- Decorative layer on the side panels at a racing simulator's rear, giving them depth.
- One panel is a mirror image of the other; each takes one overlay.
- Datum: the panel's upper inner corner, x outward, y up. Panel corners: (0, 0), (163, -65), (189, -208), (79, -240).
- The panel is 10 mm white acrylic, flat, with a bare front.
- A second trim piece covers the panel's foot. Its upper edge runs from (74, -216) to (154, -198), then up to (153, -159).
- Someone may lean on the panel with 250 N; the panel and its carrier take that.
- No screws may show. Indoors, 200 a year.

The overlay carries no load of its own, as the panel behind it takes any push. I use 3 mm acrylic, the panel's own material, so both grow alike as they warm. It is laser-cut and glued on, which needs no holes.

The outline has six corners: (16, -9), (65, -29), (100, -129), (118, -142), (129, -200) and (83, -210). It is 113 wide and 201 high. It stays at least 2 mm inside the panel's upper edge and 12 mm inside its inner edge, so a small error in sticking does not make it overhang.

At the foot its edge runs almost parallel to the other trim piece, with a gap of about 4 mm that reads as a shadow line. The outer part of the panel stays bare, which makes the step visible.

A flat piece with no front or back can be turned over, so one cut shape serves both sides.

CAD program (FreeCAD, mm):

```python
"""Flank overlay. The panel's upper inner corner, the brief's datum, lies at (230, 1236) here; x is outward, y up."""

import FreeCAD as App
import Part
from FreeCAD import Vector

TRIM_T = 3

points = [(246, 1227), (295, 1207), (330, 1107), (348, 1094), (359, 1036), (313, 1026)]

outline = Part.makePolygon([Vector(x, y, 0) for x, y in [*points, points[0]]])
plate = Part.Face(outline).extrude(Vector(0, 0, TRIM_T))

result = plate
Part.show(result)
```
